Job: hang the cargo tray of a drone from its hub, on the left side, past the outside of the belly. Two of these and two of the other hand carry it; 24 of these a year.

Datum: the aircraft's middle plane at the underside of the tray, y to the left, z up, mm. The strut stands square to the direction of flight.

At the bottom it meets the tray's upright wall at y 75, where two M4 screws come from inside at z 13 and 32. At the top it meets the underside of a rail at z 273; an M4 × 25 screw rises through the strut there at y 344.7, and needs 11 of its length for rail and bracket.

The belly's skin runs from (368, 331) to (178, 93) and on to (80, 49). Keep at least 3 clear of it on the outside.

With cargo, at 2.5 g, each strut carries about 117 N downward.

The belly is in the straight way, so the strut is a bent arm that reaches 270 mm sideways. At worst, if the foot passes on only the vertical pull, the top sees 117 N × 0.27 m = 32 N m. The arm is sized for that, but the top screw can't hold it: the seat ends 5.5 mm outside the screw, which would be pulled with 32 N m / 5.5 mm = 5.8 kN, and a stainless M4 (A2-70) yields at about 4 kN. So the foot must pass on a sideways pull as well, 117 × 270 / 250 = 126 N. It goes through the two foot screws into the tray, whose floor ties the strut to the one opposite; neither screw may be left out. The lower one, next to the floor, takes most of the pull, and needs a wide washer under its head, for the tray's wall is only 1 mm thick.

Its outline is laser-cut from 8 mm 6061 plate. That thickness leaves room for the M4 holes in its edges: two threads in the foot, and a 4.5 mm hole through a 14 mm lug at the top, which suits the 25 mm screw. The inner edge follows the belly at 3 to 5 mm.

A solid arm would be heavier than the load asks. A pocket milled from the rear leaves a 1.5 mm web and 2.5 mm rims, so the long part works as a channel, 26 mm deep near the top: 32,000 / 515 = 62 MPa, far below yield. Both ends stay solid round their screws. The pocket is what makes it handed; the outline is the same for both sides.

The model, in OpenSCAD:

```openscad
// Left keel strut. x is the brief's y; y is the brief's z less 436, so y = 0 lies 436 above the tray's underside; z points forward.

$fn = 96;
eps = 0.01;

CLEAR_4 = 4.5;
CHIN_Z = -160;
STRUT_R = 398;
BELLY_KNEE = -343;
BELLY_KEEL = -387;
BELLY_KNEE_Y = 178;
KEEL_Z = -436;
KEEL_HALF = 75;
STRUT_T = 8;
STRUT_TAP = 11;
RAIL_T = 3;
// a pocket in the rear face, for lightness
STRUT_WEB = 1.5;
STRUT_RIM = 2.5;
STRUT_SOLID = 16;
STRUT_POCKET_R = 3.5;
STRUT_Y = STRUT_R * sin(60);
STRUT_TOP = CHIN_Z - RAIL_T;
STRUT_HEEL = 326;
STRUT_LUG = 14;
STRUT_ZS = [-404, -423];

// A flat outline with its outer and inner corners rounded.
module rounded(radius) {
    offset(r = -radius) offset(delta = radius)
        offset(r = radius) offset(delta = -radius)
            children();
}

// x is the distance from the middle plane, y the height.
module strut_outline() {
    rounded(1.5)
        polygon([
            [STRUT_Y + 7, STRUT_TOP],
            [STRUT_HEEL, STRUT_TOP],
            [BELLY_KNEE_Y + 2, BELLY_KNEE - 4],
            [KEEL_HALF, BELLY_KEEL - 8],
            [KEEL_HALF, KEEL_Z + 3],
            [BELLY_KNEE_Y + 10, BELLY_KNEE - 31],
            [STRUT_Y - 6, STRUT_TOP - 26],
            [STRUT_Y - 6, STRUT_TOP - STRUT_LUG],
            [STRUT_Y + 7, STRUT_TOP - STRUT_LUG]
        ]);
}

module strut_pocket() {
    offset(r = STRUT_POCKET_R)
        intersection() {
            offset(delta = -STRUT_RIM - STRUT_POCKET_R)
                strut_outline();
            translate([KEEL_HALF + STRUT_SOLID + STRUT_POCKET_R, KEEL_Z])
                square([STRUT_Y, STRUT_TOP - 2 * STRUT_SOLID - KEEL_Z]);
        }
}

module keel_strut() {
    difference() {
        linear_extrude(STRUT_T)
            strut_outline();

        translate([0, 0, -eps])
            linear_extrude(STRUT_T - STRUT_WEB + eps)
                strut_pocket();

        // screw hole down through the lug
        translate([STRUT_Y, STRUT_TOP + eps, STRUT_T / 2])
            rotate([90, 0, 0])
                cylinder(d = CLEAR_4, h = STRUT_LUG + 2 * eps);

        // tapped holes in the keel end
        for (z = STRUT_ZS)
            translate([KEEL_HALF - eps, z, STRUT_T / 2])
                rotate([0, 90, 0])
                    cylinder(d = 4, h = STRUT_TAP + eps);
    }
}

keel_strut();
```
